We want a washable wiping cloth for the flat plate under a floor robot's rear. One comes with each robot, 100,000 a year.

With the robot's centre as datum and y rearward, the plate is a circle segment of 172 mm radius with corners of 8 mm. Its underside is 2.7 mm above the floor. A hard lip ends at y 60 mm, just ahead of the cloth. A binding tape 0.4 mm thick will be sewn round the cloth's straight front edge.

Three strips of hook tape, 110 × 12 mm, hold the cloth: two at (±70, 69) and one at (0, 148). Water drips on it from above at four points. The robot's skin has a radius of 174.5 mm there, and the cloth should wipe as near to a wall as that allows. We estimate 3 to 5 N of weight on it.

The cloth has to grip hooks above and wipe below, so I use a microfibre pile laminated to a loop velour. The velour faces up, and the whole upper face holds on the hook strips. The owner peels it off to wash it.

It is 3 mm thick in a gap of 2.7 mm, so the floor presses the pile in by 0.3 mm and keeps the whole face in touch.

The outline follows the plate but has a radius of 174 mm. It stands out 2 mm past the hard edge and stays 0.5 mm inside the robot's skin. The straight edge is at y 60.7 mm. With the binding's 0.4 mm this leaves 0.3 mm behind the lip, which shields the edge from being peeled back.

A flat shape with 8 mm corners needs only a steel-rule die, and round corners fray less than sharp ones.

The model, in CadQuery:

```python
"""Cloth. Microfibre pile, laminated to a loop velour that faces up.
x and y are the robot's; z = 0 is the unpressed pile's underside, which lies 0.3 below the floor."""

import math

import cadquery as cq

PAD_Y = 60
PAD_R = 172
CLOTH_Z = -0.3
PLATE_Z = 2.7
CLOTH_Y = PAD_Y + 0.7

r = PAD_R + 2
x = math.sqrt(r**2 - CLOTH_Y**2)

result = (
    cq.Workplane("XY")
    .moveTo(x, CLOTH_Y)
    .threePointArc((0, r), (-x, CLOTH_Y))
    .close()
    .extrude(PLATE_Z - CLOTH_Z)
    .edges("|Z")
    .fillet(8)
)
```
